The port half of a towed vehicle's underside has to open by hand while the vehicle stands on its skid, with the keel in place. Datum is the frame's front end, on the centreline, at the level of the belly's outside. The frame is 705 mm long and its side plate's outer face is 126 out, with its lower edge 75 up; bulkheads inside have a lower corner radius of 53. M6 threads wait 63 out, at 19, 381 and 686 back. The keel's half width is 35 up to 40 back, 18 at 210, and 33 from 381 to 447, with a round end at 480. Behind it runs a fin 12.6 to each side. The bay floods, and must drain when the vehicle hangs tail down. Five a year.

Keel and fin stay put, so this hatch has to leave sideways. Its inner edge follows both with 1 mm of gap, and nothing hooks behind them.

Water stands on both sides, so the panel carries little load, and 1.9 mm sheet of 316 is enough. It comes to about 1.6 kg, which one hand can hold while the other turns the screws. The sheet is laser-cut, then the bilge is rolled to a 55 mm outside radius. It ends 74 mm up, 1 mm below the side plate and flush with its outer face.

Three 6.6 mm holes meet the frame's threads and suit thumb screws, so no tool is needed. Three 20 mm holes lie 40 mm out, at 520, 580 and 640 back. That end hangs lowest when the vehicle comes out of the water, so the bay empties there. All edges are broken for hands.

The part in OpenSCAD (millimetres):

```openscad
/* Belly panel. A hatch of 1.6 kg that comes off sideways while the vehicle stands on its skid.
x to port, y aft, z up; y = 0 lies 100 behind the frame's front end. */

$fn = 192;

T2 = 1.9;
T3 = 3.04;
T6 = 6.35;
T19 = 19.05;
CLEAR_6 = 6.6;
HALF = 126;
FRONT = -100;
REAR = 605;
BELLY_R = 55;
LIP = 20;
PANEL_GAP = 1;
UNIT_Y = 300;
CLEAT_W = 25.4;
CLEAT_YS = [FRONT + T6 + CLEAT_W / 2, REAR - T6 - CLEAT_W / 2];
BELLY_SCREW_X = 63;
KEEL_CLEAT_YS = [CLEAT_YS[0], UNIT_Y - T6 - CLEAT_W / 2];
BELLY_SCREWS = [for (y = [KEEL_CLEAT_YS[0], KEEL_CLEAT_YS[1], CLEAT_YS[1]]) [BELLY_SCREW_X, y]];  // of the port panel
DRAINS = [for (y = [420, 480, 540]) [40, y]];
KEELSON_T = T19;
KEELSON_HALF = KEELSON_T / 2 + T3;
KEEL_PLAN = [[-157, 35], [-60, 35], [110, 18], [281, 33], [347, 33]];

// The outline that a string takes round circles [y, radius] on the y axis.
module taper_outline(circles) {
    for (i = [0 : len(circles) - 2])
        hull()
            for (c = [circles[i], circles[i + 1]])
                translate([0, c[0]])
                    circle(c[1]);
}

module trough_outline(radius, half, inset) {
    translate([0, 2 * radius])
        offset(r = radius - inset)
            square([2 * (half - radius), 2 * radius], center = true);
}

// A rolled trough with its outside on z = 0.
module panel(radius, bores = [], half = HALF, start = FRONT) {
    difference() {
        translate([0, REAR, 0])
            rotate([90, 0, 0])
                linear_extrude(REAR - start)
                    intersection() {
                        difference() {
                            trough_outline(radius, half, 0);
                            trough_outline(radius, half, T2);
                        }
                        square([3 * half, 2 * (radius + LIP - PANEL_GAP)], center = true);
                    }
        for (bore = bores, p = bore[1])
            translate([p[0], p[1], -T2])
                cylinder(d = bore[0], h = 3 * T2);
    }
}

BELLY_BORES = [[CLEAR_6, BELLY_SCREWS], [20, DRAINS]];

// What the port belly panel leaves free, in plan: keel, lower fin and the starboard side.
module belly_cut() {
    taper_outline([for (c = KEEL_PLAN) [c[0], c[1] + PANEL_GAP]]);
    translate([KEELSON_HALF + PANEL_GAP - 2 * HALF, -1.5 * REAR])
        square([2 * HALF, 3 * REAR]);
}

difference() {
    panel(BELLY_R, BELLY_BORES);
    translate([0, 0, -2 * BELLY_R])
        linear_extrude(4 * BELLY_R)
            belly_cut();
}
```
